A quadcopter of 0.9 kg stands on folding legs, and this one sits under each rear motor. It turns on a 2 mm cross pin, 36.5 mm above the ground, in a slot 13.9 mm wide. Stowed, it lies flat along the arm; open, it leans 21° outward against a stop. A spring 3.4 mm across presses on one flank with 21 to 26 N. On the other side an upright rib at the pin, 0.8 mm wide at its tip with 50° flanks, must hold the leg in both positions; its tip is 6.1 mm from the slot's middle.

Above the stowed leg the arm's belly is 2.8 mm over the pin's axis. From 15 mm off the pin onward, a keel 9.4 mm wide hangs down to 0.3 mm below that axis. The leg also carries a strip antenna of 18 x 5 x 0.5 mm, so it must not screen radio. A firm landing puts 10 N on the foot. Yearly need: 40,000.

The antenna rules out metal, so the leg is moulded in PA6-GF30. From pin to foot centre it measures (36.5 − 2.6)/cos 21° = 36.3 mm, with a foot radius of 2.6 mm.

It is 13 mm wide, which leaves 0.45 mm each side in the slot. That is just enough for the leg to slide off the rib when it is turned. Two grooves in its flank, 111° apart and 0.5 mm deep, catch the rib when the leg is open and when it is stowed.

A channel 10 mm wide runs along the side that faces the arm. The keel lies in it when the leg is stowed, and with the antenna on the channel's floor 0.3 mm stays free. The outer side has a raised crown and a 3 mm rib for stiffness. Before the rib starts, the sideways part of the landing load, 3.6 N at 31 mm, bends a section modulus of about 16 mm³, which is 7 MPa.

CAD program (build123d, mm):

```python
"""Rear leg."""

import functools
import math
from build123d import *

DRAFT = 1
PLAY = 0.2
COVE = 0.6
FRONT_ARM_Z, REAR_ARM_Z = 63, 41.5
ARM_WIDTH = 13
LEG_PIN_D = 2
LEG_PIN_Z = -5
LEG_DETENT_TIP = 0.8
LEG_DETENT_RISE = 0.4
LEG_DETENT_RAMP = 50
LEG_SPRING_D = 3.4
FRONT_LEAN, REAR_LEAN, LEG_RADIUS, LEG_CROWN = 17.5, 21, 2.6, (10.4, -3.2)
LEG_CHANNEL, LEG_FLOOR = 10, -1.1
LEG_RIB_WIDTH, LEG_RIB_Z, LEG_RIB_START = 3, -4.2, 6
FRONT_LEG, REAR_LEG = ((z + LEG_PIN_Z - LEG_RADIUS) / math.cos(math.radians(lean)) for z, lean in ((FRONT_ARM_Z, FRONT_LEAN), (REAR_ARM_Z, REAR_LEAN)))
SIDE, FRONT = Plane.YZ, Plane.XZ
CUT, KEEP = Mode.SUBTRACT, Mode.INTERSECT
FAR = 200


def tan(degrees):
    return math.tan(math.radians(degrees))


def flipped(outline, side=-1):
    return [(side * u, *rest) for u, *rest in outline]


def both(half):
    return [*half, *flipped(half)[::-1]]


def rect(width, height, radius=0.0, u=0.0, v=0.0):
    return [(u + a * width / 2, v + b * height / 2, radius) for a, b in ((1, -1), (1, 1), (-1, 1), (-1, -1))]


def span(u0, u1, v0, v1, radius=0.0):
    return rect(abs(u1 - u0), abs(v1 - v0), radius, (u0 + u1) / 2, (v0 + v1) / 2)


def sketch(outline, z=0.0, inset=0.0, at=Plane.XY):
    """The outline as a face at height z over a plane, moved inward by inset, with its corners rounded."""
    corners = [(Vector(c[0], c[1], z), c[2] if len(c) > 2 else 0) for c in outline]
    if sum(a.cross(b).Z for (a, _), (b, _) in zip(corners, corners[1:] + corners[:1])) < 0:
        corners.reverse()
    turns = []
    for k, (point, radius) in enumerate(corners):
        come, go = (point - corners[k - 1][0]).normalized(), (corners[(k + 1) % len(corners)][0] - point).normalized()
        point += Vector(-come.Y - go.Y, come.X + go.X) * (inset / (1 + come.dot(go)))
        turn = math.atan2(come.cross(go).Z, come.dot(go))
        if radius:
            radius = max(radius - inset * math.copysign(1, turn), 0.3)
            reach, bulge = radius * abs(math.tan(turn / 2)), radius / math.cos(turn / 2) - radius
            turns.append([point - come * reach, point + (go - come).normalized() * bulge, point + go * reach])
        else:
            turns.append([point])
    edges = []
    for this, following in zip(turns, turns[1:] + turns[:1]):
        edges += [Edge.make_three_point_arc(*this)] if len(this) > 1 else []
        edges += [Edge.make_line(this[-1], following[0])] if (this[-1] - following[0]).length > 1e-6 else []
    return at * Face(Wire(edges))


def tower(levels, inset=0.0, at=Plane.XY, mode=Mode.ADD):
    """Straight faces between outlines: levels of (z, outline) or (z, outline, its own inset)."""
    return loft([sketch(outline, z, inset + sum(more), at) for z, outline, *more in levels], ruled=True, mode=mode)


def pad(outline, z0, z1, draft=0.0, inset=0.0, at=Plane.XY, mode=Mode.ADD):
    """The outline raised from z0 to z1; it narrows by the draft on its way."""
    if draft:
        return tower([(z0, outline), (z1, outline, abs(z1 - z0) * tan(draft))], inset, at, mode)
    return extrude(sketch(outline, z0, inset, at), z1 - z0, dir=at.z_dir, mode=mode)


def bosses(spots, diameter, z0, z1, draft=0.0, at=Plane.XY, mode=Mode.ADD):
    """Round pads of that diameter at z0; they narrow by the draft on their way to z1."""
    way, length = (0, 0, math.copysign(1, z1 - z0)), abs(z1 - z0)
    cone = lambda place: Solid.make_cone(diameter / 2, diameter / 2 - length * tan(draft), length, place)
    pin = lambda place: Solid.make_cylinder(diameter / 2, length, place)
    add([at * (cone if draft else pin)(Plane((u, v, z0), z_dir=way)) for u, v in spots], mode=mode)


pocket = functools.partial(pad, mode=CUT)
CENTRE = [(0, 0)]


def edges_at(shape, *heights):
    """The edges that lie flat at those heights."""
    return [edge for edge in shape.edges() if any(all(abs((edge @ t).Z - z) < 0.01 for t in (0, 0.5, 1)) for z in heights)]


def detent_ridge(x, tip, base):
    """Plan of the rib that holds a leg, from its tip back to that y."""
    half = LEG_DETENT_TIP / 2 + (LEG_DETENT_RISE - ARM_WIDTH / 2 - tip) / tan(LEG_DETENT_RAMP)
    return [(x + u, y) for u, y in both([(half, tip), (half + (tip - base) / tan(LEG_DETENT_RAMP), base)])]


def leg_channel(length, grow=0.0, mode=CUT):
    with BuildPart() as channel:
        pad(span(-length - 10, -LEG_RADIUS - 0.4, -LEG_CHANNEL / 2, LEG_CHANNEL / 2, 0.8), LEG_FLOOR - grow, LEG_RADIUS + 1, -DRAFT, -grow)
        fillet(edges_at(channel, LEG_FLOOR - grow), COVE + grow)
    add(channel.part, mode=mode)


def leg_eye(mode=CUT):
    bosses(CENTRE, LEG_PIN_D + PLAY, -ARM_WIDTH / 2, ARM_WIDTH, at=FRONT, mode=mode)


length = REAR_LEG
lean = REAR_LEAN
ribs = [(LEG_RIB_START, REAR_LEG)]
grooves = ()

half = ARM_WIDTH / 2
with BuildPart() as leg:
    pad(both([(half - 0.5, -LEG_RADIUS, 2), (half, 0), (half - 0.1, LEG_RADIUS, 0.4)]), -length - LEG_RADIUS, LEG_RADIUS, at=SIDE)
    pad(span(-length - LEG_RADIUS, LEG_RADIUS, -LEG_RADIUS - 0.01, LEG_RADIUS + 0.01, LEG_RADIUS), -FAR, FAR, at=FRONT, mode=KEEP)
    pad(span(-length - LEG_RADIUS, FAR, -half - 0.1, half + 0.1, 2), -FAR, FAR, mode=KEEP)
    tower([(z, span(-length, 1 - LEG_RIB_START, -LEG_CROWN[0] / 2, LEG_CROWN[0] / 2, 2.4), more) for z, more in ((0.2 - LEG_RADIUS, 0), (LEG_CROWN[1], 1.8))])
    for start, end in ribs:
        pad(span(-end, -start, -LEG_RIB_WIDTH / 2, LEG_RIB_WIDTH / 2, 0.6), -LEG_RADIUS + 0.6, LEG_RIB_Z, 10)
    for start, end in grooves:
        pocket(span(-end, -start, -LEG_RIB_WIDTH / 2, LEG_RIB_WIDTH / 2, 0.6), LEG_FLOOR - 1.1, LEG_RIB_Z, -DRAFT)
    leg_channel(length)
    # the eye, with a seat for the spring on one flank and the detent's two grooves in the other
    bosses(CENTRE, LEG_SPRING_D + 0.4, 0, -half, at=FRONT)
    bosses(CENTRE, 2 * LEG_RADIUS - 0.1, 0, half, at=FRONT)
    for fold in (0, 90 + lean):
        pocket(detent_ridge(0, LEG_DETENT_RISE + 0.1 - half, -half - 0.1), -LEG_RADIUS - 0.6, LEG_RADIUS + 0.6, at=Plane.XY.rotated((0, fold, 0)))
    leg_eye()

result = leg.part
```
